This is the front half of a robot's head cover; it protects two cameras and is wiped with disinfectant. Sizes are from the head's centre, which lies on the vertical axis about which the head turns. The rear half meets it in the upright plane through that axis, with a rim 196 wide and 108 high, its corners R45.5 below and R61.5 above. Two lens barrels of 40 mm stand at ±35, 7 below centre, and end 48.5 forward. A depth camera's face, 67.4 x 14.4 mm, is centred 33.5 above and ends 47.7 forward. A glued pane 1 mm thick surrounds the lenses, from 34.7 below to 19.7 above and 139.4 wide, with corners of R26.7 and a notch in the middle of its lower edge, its sides at 45 degrees, its top rounded to R8.3 and its lower corners to R19.7, that rises to 21 below; it must lie flush. The head's frame has M3 threads facing down at ±45, 8 forward, 51 below centre. A fixed neck drive of 46 mm enters from below on the axis. Make 300 a year.

A deep, rounded cup with precise windows asks for injection moulding; a formed sheet would thin at the corners, just where it gets knocked. ABS moulds and paints well. Disinfectant can craze it where it is under strain, so the paint must be a two-part polyurethane and cover the countersinks and the windows' edges too. The wall is 2.5 mm.

The shell is 48 mm deep, so the lenses stand 0.5 mm proud and the depth camera lies just behind the surface. Its sides taper by 1 degree toward the front, and the front edge is rounded to R10. All windows lie along the pull, so the cavity forms them without slides: two holes of 40.4 mm and a slot of 68 x 15 mm. The screw holes lie across the pull, so they are drilled and countersunk after moulding.

The pane sits in a recess 1 mm deep, which leaves 1.5 mm of wall behind it. Round the neck drive a 49 mm opening gives 1.5 mm all round.

Two countersunk M3 screws enter from below and one from above, so none shows from the front. A small relief in the rim takes the gate mark of the rear half, so that it does not hold the seam open.

The seam has to close at the top as well. The frame's underside is flat and the shell's wall leans by 1 degree, so at the lower screws a plain wall lies 0.36 mm below the frame; tightening them tips the shell until the lenses catch, its top comes forward by over 1 mm, and nothing holds it there. So the shell has a flat land 12 mm wide inside at each of these screws, from the rim to 26 mm forward and 51.05 mm below centre: tightening lifts the shell by 0.05 mm and leaves it upright. The lands thicken the wall by 0.45 mm at most, too little to sink the outside. They have no draft, so the core is polished there along the pull.

The third screw, in the middle and 19.5 mm forward, holds the top. It goes into the frame's upright wall, which the frame's designer is asked to raise there from 42 to 51.1 mm above centre, with an M3 thread 8 mm deep in its top.

The rear half has the same lean under the same frame. Its designer is asked for the same lands, or it tips back and opens the seam from its side. There they run out 17 mm back, where that half's wall rounds up, so the frame also needs a 1 mm chamfer along its lower rear edge.

The model, in build123d:

```python
"""Face shell. The origin is the head's centre; y points up and z forward."""

import math
from typing import NamedTuple
from build123d import *

def sin(degrees):
    return math.sin(math.radians(degrees))


def tan(degrees):
    return math.tan(math.radians(degrees))


def grid(us, vs):
    return [(u, v) for u in us for v in vs]


def both(v, about=0):
    return (about - v, about + v)


def rectangle(u0, u1, v0, v1, r=0):
    return [(u0, v0, r), (u1, v0, r), (u1, v1, r), (u0, v1, r)]


def mirrored(half):
    """An outline from its right half, which runs upward."""
    return [*half, *[(-p[0], *p[1:]) for p in reversed(half) if p[0]]]


SHELL = 2.5  # wall of the moulded shells
SEAM_GAP = 0.3
OVERRUN = 8  # of the neck drive's opening past the shell's outside
GATE_RELIEF, RELIEF_SKIN = (10, 0.6), 0.9  # length and depth of the room in a shell's rim for the other half's gate, and the skin that hides it
SEAM_OFFSET = 8  # from a shell's seam to its screws
CLEAR = {2.5: 2.7, 3: 3.4, 4: 4.5, 5: 5.5, 6: 6.6, 8: 9}  # clearance holes
SUNK_HEAD = {3: (6.72, 2), 4: (8.96, 2.5), 8: (17.92, 5)}  # ISO 10642: diameter, key
GATES = {"link": 70, "hood": -71, "root": -110, "upper arm": 70, "forearm": -110, "cuff": 70, "neck": 56, "head": 10}  # along the shells' rims
HEAD_SERVO = (46, 38, 32, 23, 32, 3)
HEAD_HALF = 98
HEAD_HIGH = 54
FACE_DEPTH = 48
LAND_WIDTH, LAND_Y = 12, -51.05  # flats inside the shell at its lower screws, 0.05 under the head's frame
CROWN_SCREW = (0, 19.5)  # x and z of the screw from above, into the frame's upright wall
LENSES, LENS_D = grid(both(35), [-7]), 40
GOGGLES = mirrored([(0, -18, 8), (17, -35, 20), (70, -35, 27), (70, 20, 27)])
DEPTH_WINDOW = rectangle(-34, 34, 26, 41, 7.4)
VISOR = 1
CUT = Mode.SUBTRACT
AXES = {"x": (1, 0, 0), "y": (0, 1, 0), "z": (0, 0, 1)}
CENTRE = ((0, 0),)


def plane_at(axis, at):
    """The sketch plane across an axis: (y, z) across x, (x, z) across y, (x, y) across z."""
    return {"x": Plane.YZ.offset(at), "y": Plane.XZ.offset(-at), "z": Plane.XY.offset(at)}[axis]


def outline(corners, plane=Plane.XY):
    """A sketch through corners (u, v) or (u, v, radius)."""
    points, bends = [Vector(c[0], c[1]) for c in corners], []
    for k, (corner, p) in enumerate(zip(corners, points)):
        r = corner[2] if len(corner) > 2 else 0
        back, on = (points[k - 1] - p).normalized(), (points[(k + 1) % len(points)] - p).normalized()
        half = back.get_angle(on) / 2
        bends.append((p + back * (r / tan(half)), p + (back + on).normalized() * (r / sin(half) - r), p + on * (r / tan(half))) if r else (p,))
    edges = []
    for bend, following in zip(bends, bends[1:] + bends[:1]):
        if len(bend) == 3:
            edges.append(Edge.make_three_point_arc(*bend))
        if (following[0] - bend[-1]).length > 1e-6:
            edges.append(Edge.make_line(bend[-1], following[0]))
    return plane * Face(Wire(edges))


def pad(axis, a, b, corners, mode=Mode.ADD):
    """Extrudes an outline along an axis from a to b."""
    extrude(outline(corners, plane_at(axis, a)), amount=b - a, dir=AXES[axis], mode=mode)


def boss(axis, a, b, d, spots=CENTRE, mode=Mode.ADD):
    """Cylinders along an axis from a to b."""
    with Locations(plane_at(axis, (a + b) / 2)), Locations(*spots):
        Cylinder(d / 2, abs(b - a), mode=mode)


def turned(corners, mode=Mode.ADD):
    """Revolves a profile of (radius, z) about z."""
    revolve(outline(corners, Plane.XZ), Axis.Z, mode=mode)


def aim(origin, z, x=None):
    """A place whose z points the given way."""
    return Plane(origin=origin, z_dir=z, x_dir=x).location


def on(axis, at, spots, way=1):
    """Places on a face across an axis, looking along it (way 1) or against it."""
    return [aim(plane_at(axis, at).from_local_coords(s), Vector(AXES[axis]) * way) for s in spots]


def countersinks(places, size, depth):
    """Holes for ISO 10642 screws, whose heads lie flush at the places."""
    head, hole = SUNK_HEAD[size][0] / 2, CLEAR[size] / 2
    with BuildPart() as tool:
        turned([(0, 0.5), (head + 0.5, 0.5), (hole, hole - head), (hole, -depth), (0, -depth)])
    with Locations(*places):
        add(tool.part, mode=CUT)


class Form(NamedTuple):
    """A moulded shell: its outside, the room in it, the x of the gate on its +y rim, openings that the core forms, recesses and windows that the cavity forms, and its screws."""
    outside: Solid
    room: Solid
    gate: float
    openings: tuple = ()
    recesses: tuple = ()
    screws: tuple = ()
    mate: tuple = (1, -1)  # how x and y of the other half run in this one

    def rim(self, x, side):
        """The y of the outside at the seam."""
        return side * max(side * p.Y for p, _ in self.outside.find_intersection_points(Axis((x, 0, SEAM_GAP), (0, 1, 0))))


def solid_pad(axis, a, b, corners):
    with BuildPart() as tool:
        pad(axis, a, b, corners)
    return tool.part


def solid_boss(axis, a, b, d, spot=(0, 0)):
    with BuildPart() as tool:
        boss(axis, a, b, d, [spot])
    return tool.part


def gate_relief(form, other_hand=False):
    """Takes the vestige of the other half's gate, so that the seam closes."""
    x, side, (length, depth) = form.gate * form.mate[0], form.mate[1] * (-1 if other_hand else 1), GATE_RELIEF
    rim = form.rim(x, side)
    return solid_pad("z", -1, SEAM_GAP / 2 + depth, rectangle(*both(length / 2, x), rim - side * 2 * SHELL, rim - side * RELIEF_SKIN, 1))


HEAD_SCREWS = grid(both(45), both(SEAM_OFFSET))


def head_form(depth, edge, face):
    def cup(wall):
        with BuildPart() as body:
            extrude(outline(mirrored([(HEAD_HALF - wall, wall - HEAD_HIGH, 45.5 - wall), (HEAD_HALF - wall, HEAD_HIGH - wall, 61.5 - wall)])), depth - wall, taper=1)
            fillet(body.edges().group_by(Axis.Z)[-1], edge - wall)
            if wall:  # the lands run out 26 forward, where the leaning wall meets them
                for x, _ in HEAD_SCREWS[1::2]:
                    pad("z", -1, 30, rectangle(*both(LAND_WIDTH / 2, x), -HEAD_HIGH, LAND_Y), CUT)
        return body.part
    throat = solid_boss("y", -HEAD_HIGH - OVERRUN, SHELL + 2 - HEAD_HIGH, HEAD_SERVO[0] + 3)
    windows = (solid_pad("z", depth - VISOR, depth + 2, GOGGLES), solid_pad("z", depth - SHELL - 1, depth + 1, DEPTH_WINDOW),
               *[solid_boss("z", depth - SHELL - 1, depth + 1, LENS_D + 0.4, s) for s in LENSES]) if face else ()
    crown = on("y", HEAD_HIGH - CROWN_SCREW[1] * tan(1), [CROWN_SCREW]) if face else []
    return Form(cup(0), cup(SHELL), GATES["head"], (throat,), windows, on("y", SEAM_OFFSET * tan(1) - HEAD_HIGH, [s for s in HEAD_SCREWS if s[1] > 0], -1) + crown, (-1, 1))


def face_form():
    return head_form(FACE_DEPTH, 10, True)


form = face_form()
other_hand = False

with BuildPart() as shell:
    add(form.outside)
    for tool in (form.room, *form.openings, *form.recesses):
        add(tool, mode=CUT)
    split(bisect_by=plane_at("z", SEAM_GAP / 2), keep=Keep.TOP)
    add(gate_relief(form, other_hand), mode=CUT)
    countersinks(form.screws, 3, SHELL + 3)
    if other_hand:
        mirror(about=Plane.XZ, mode=Mode.REPLACE)

result = shell.part
```
